- Datum: the underside of a hand knob, which rests on a fixed brass plate.
- Job: lock the knob in one of five positions, and stop it at both ends of its travel.
- It is held in a 5 mm hole, 28 mm deep, in the aluminium knob, 15 mm from the knob's axis.
- The plate has five holes of 5.1 mm, 12.5 mm deep, joined by a groove 5.3 mm wide and 5.5 mm deep.
- The knob lifts 7 mm to turn. The piece must then be out of the holes but still in the groove.
- A fitter lets go of the knob a few degrees off, and it should still drop in.
- Load: 3.3 N m at the knob, which is 220 N on this piece.
- Outdoors under a cap; handled rarely. One per transformer, 200 a year.

How far the pin sticks out settles everything. At 11.5 mm it ends 1 mm above the floor of a hole. Lifted by 7 mm, it still reaches 4.5 mm into the 5.5 mm groove, so the groove's ends can stop it.

The tip tapers from 5 to 2 mm over 2.5 mm. It finds a 5.1 mm hole from 1.55 mm aside, about 6° of the knob. Above the taper, 2 mm of full diameter still bears on the groove's end.

Lifted, the pin is loaded about 8 mm below the knob: 220 × 8 / 12.3 mm³ = 143 MPa. Stainless 304 bears that and doesn't rust in the hole. A fitter who forces the stop with half as much again would bend it.

The other 12.5 mm is 0.04 mm oversize and pressed into the knob, behind a small lead. The pin is turned from rod, 24 mm long in all.

The part in build123d (millimetres):

```python
"""Index pin. It points down, with its tip on z = 0; the knob's underside is at z = INDEX.out."""

from types import SimpleNamespace as Sizes
from build123d import *

INDEX = Sizes(r=15, d=5, press=0.04, l=24, out=11.5, point=2.5, tip_d=2)  # its point finds a hole from nearly 6 degrees off
EDGE = 0.5


def outline(corners, plane=Plane.XY):
    """A face through corners (u, v), or (u, v, radius) where one is rounded."""
    turn = sum(a[0] * b[1] - b[0] * a[1] for a, b in zip(corners, [*corners[1:], corners[0]]))
    with BuildSketch(plane) as sketch:
        Polygon(*[c[:2] for c in (corners if turn > 0 else corners[::-1])], align=None)
        for u, v, radius in (c for c in corners if len(c) == 3):
            fillet(sketch.vertices().sort_by_distance((u, v, 0))[0], radius)
    return sketch.sketch


def half_section(corners):
    """The section (radius, height) of a piece that is round about Z."""
    return outline(corners, Plane.XZ)


shank, seat = INDEX.d / 2, (INDEX.d + INDEX.press) / 2
with BuildPart() as pin:
    revolve(half_section([(0, 0), (INDEX.tip_d / 2, 0), (shank, INDEX.point), (shank, INDEX.out), (seat, INDEX.out + EDGE),
                          (seat, INDEX.l - EDGE), (seat - EDGE, INDEX.l), (0, INDEX.l)]), Axis.Z)

result = pin.part
```
